The left wall of a benchtop coater has an opening through which a technician reaches the servo drive, breaker and mains terminals. It needs a cover, 40 a year.

Measure from the opening's centre. The opening is 370 mm long and 180 high, in a flat, earthed wall of painted 1.5 mm steel. Six M4 nuts are pressed into the wall from inside, at 0 and ±170 along and ±97.5 up and down. A trim strip runs along the wall with its top edge 107 below the centre; the deck's underside is 177 above.

The cover bears only its own weight and a wiping hand. But live parts lie behind it, so it may come off only with a tool, and earth has to reach it through its screws. Expect isopropanol and resist solvent on the outside.

A flat wall can be closed by a flat plate, so the cover is one laser-cut blank of 1.5 mm DC01, 400 x 210 mm, with no folds. It laps the opening by 15 on every side. Downward there is little more to be had: half the height is 105, which leaves 2 mm to the trim strip.

The six 4.5 mm holes follow the wall's nuts. They fall in the middle of the lap, 7.5 from the cover's edge and 7.5 from the opening, so an 8 mm washer lies fully on the plate. That washer is a serrated one: it bites through the powder coat and carries earth from the screw into the cover. Powder keeps the steel from rusting under daily wiping. The corners are rounded to R10, because hands and cloths pass over them. The cut edges are broken for the same reason: the laser leaves them square and sharp, so the outline has a 0.3 mm chamfer on both faces, cut before the powder goes on.

CAD program (FreeCAD, mm):

```python
"""Service cover."""

import FreeCAD as App
import Part
from FreeCAD import Vector

CLEAR = {2.5: 2.9, 3: 3.4, 4: 4.5, 5: 5.5, 6: 6.6, 8: 9}
SHEET = 1.5
SERVICE_W = 370
SERVICE_H = 180
SERVICE_LAP = 15
CUT_EDGE_BREAK = 0.3  # on laser-cut edges that a hand meets
SERVICE_SCREWS = [(i * (SERVICE_W / 2 - SERVICE_LAP), j * (SERVICE_H + SERVICE_LAP) / 2) for i in (-1, 0, 1) for j in (-1, 1)]
DOWN = Vector(0, 0, -1)


def drill(shape, places, d, depth):
    """Holes that go in at each place, against the z axis."""
    return shape.cut([Part.makeCylinder(d / 2, depth, place, DOWN) for place in places])


def slab(x0, x1, y0, y1, z0, z1, radius=0):
    """A block between those faces, with its upright edges rounded."""
    block = Part.makeBox(x1 - x0, y1 - y0, z1 - z0, Vector(x0, y0, z0))
    if radius:
        upright = [e for e in block.Edges if e.BoundBox.ZLength > (z1 - z0) / 2]
        block = block.makeFillet(radius, upright)
    return block


x, y = SERVICE_W / 2 + SERVICE_LAP, SERVICE_H / 2 + SERVICE_LAP
part = slab(-x, x, -y, y, 0, SHEET, 10)
part = part.makeChamfer(CUT_EDGE_BREAK, [e for e in part.Edges if e.BoundBox.ZLength < SHEET / 2])  # the outline, on both faces
part = drill(part, [Vector(sx, sy, SHEET) for sx, sy in SERVICE_SCREWS], CLEAR[4], SHEET)

result = part
Part.show(result)
```
